Carries 5 A from a transformer lead to two wire clamps, in damp air.

- Datum: midpoint between the clamps, on the underside; y along the row, mm.
- Clamps: at y ±9.3 a cage, 6 long and 4.6 wide inside with 0.5 corner radii, slides over the strip from its end. An M3 screw presses on the top with 830 N and draws the wire up against the underside.
- Plastic carrier: seat x -3.15 to 2.0, y ±13.1. In its back wall, x 2.0 to 4.7, is a slot 3.9 wide and 1.4 high, slightly tapered, for a press fit; its mouth flares by 0.4 all round. The carrier is pushed on from +x.
- Lead: three 0.71 wires, soldered at x -8. The strip reaches them through a notch 7 wide in a wall of the case. Soldering follows assembly, so the carrier must not melt.
- 120,000 a year.

Everything lies in one plane, so this is a flat blank with no bends: 1.5 mm brass, pierced and blanked in a compound die, then tinned for soldering and against damp.

The bar is 3.8 mm wide, which leaves 0.4 mm each side in the cage, and 25.8 mm long, so it runs right through both cages. The M3 screw's end, about 2.4 mm across, presses on it with 830 / 4.5 = 184 MPa, which hard-rolled brass carries.

A 4 mm tang on one side is pressed into the carrier's slot and holds the whole terminal together. Opposite it is a 6.5 mm square tag with a 2 mm hole; the three wires bundle to about 1.5 mm. A 3 mm neck between tag and bar slows the soldering heat. It is the strip's smallest section in the current's path, and still carries only 5 / 4.5 = 1.1 A/mm². All corners, inside ones too, are rounded by 0.75 mm; at the tang's root the slot's flared mouth makes room for this.

The model, in build123d:

```python
"""Contact strip. Runs through both cages of a pole and keeps them in the carrier, into which its tang is pressed; the lead is soldered into its tag"""

from build123d import *

STRIP_T = 1.5
STRIP_W = 3.8
STRIP_L = 25.8
TAG_X, TAG_W, TAG_NECK, TAG_HOLE = -8, 6.5, 3, 2  # the neck keeps the soldering heat from the carrier
TANG_X, TANG_W = 4.4, 4  # its slot tapers to 0.1 less, both ways


def span(x0, x1, y0, y1, mode=Mode.ADD):
    """A rectangle by its edges."""
    with Locations(((x0 + x1) / 2, (y0 + y1) / 2)):
        Rectangle(abs(x1 - x0), abs(y1 - y0), mode=mode)


with BuildPart() as strip:
    with BuildSketch() as blank:
        Rectangle(STRIP_W, STRIP_L)
        span(0, TANG_X, -TANG_W / 2, TANG_W / 2)
        span(TAG_X, 0, -TAG_NECK / 2, TAG_NECK / 2)
        with Locations((TAG_X, 0)):
            Rectangle(TAG_W, TAG_W)
        fillet(blank.vertices(), STRIP_T / 2)
        with Locations((TAG_X, 0)):
            Circle(TAG_HOLE / 2, mode=Mode.SUBTRACT)
    extrude(amount=STRIP_T)

result = strip.part
```
